- Sits around a clamp screw inside a soft polyurethane edge strip, and limits how far the strip is squeezed.
- Datum: the flat aluminium face behind the strip.
- The strip is 8 mm thick when free, with 7.5 mm holes. A clamp plate lies on its front and must end 0.2 to 0.4 mm closer than that.
- An M4 screw passes through plate and strip into the aluminium behind, and pulls with up to 3,000 N.
- Eight screws, 64 mm apart, must squeeze the strip evenly.
- The strip gets replaced when worn, so the part has to survive repeated clamping.
- 160 a year.

Without a hard stop, each screw would squeeze the polyurethane by a different amount and the edge would go wavy. So the length is what counts: 7.7 mm, which lets the plate squeeze the strip by 0.3 mm and then seat solidly.

The bore is 4.5 mm, clearance for M4. The outside is 7 mm, which leaves 0.25 mm all round in the strip's hole, so the strip can still be pushed up to its seat before clamping.

That ring has an area of 22.6 mm². At 3,000 N it carries 133 MPa, about half the yield of 6061-T6, so it won't shorten with repeated tightening. The sleeve is turned from bar and parted off, and eight from one setting come out equally long.

CAD program (FreeCAD, mm):

```python
"""Insert sleeve."""

import FreeCAD as App
import Part
from FreeCAD import Vector

CLEARANCE = {3: 3.4, 4: 4.5, 5: 5.5, 6: 6.6, 8: 9, 10: 11}  # ISO 273, medium
BLADE_T = 8
SLEEVE_D, SLEEVE_LENGTH = 7, BLADE_T - 0.3  # the clamp plate squeezes the strip until it seats on the sleeves
d = SLEEVE_D
wire = (SLEEVE_D - CLEARANCE[4]) / 2
long = SLEEVE_LENGTH

spring = Part.makeCylinder(d / 2, long)
spring = spring.cut(Part.makeCylinder(d / 2 - wire, long))

result = spring
Part.show(result)
```
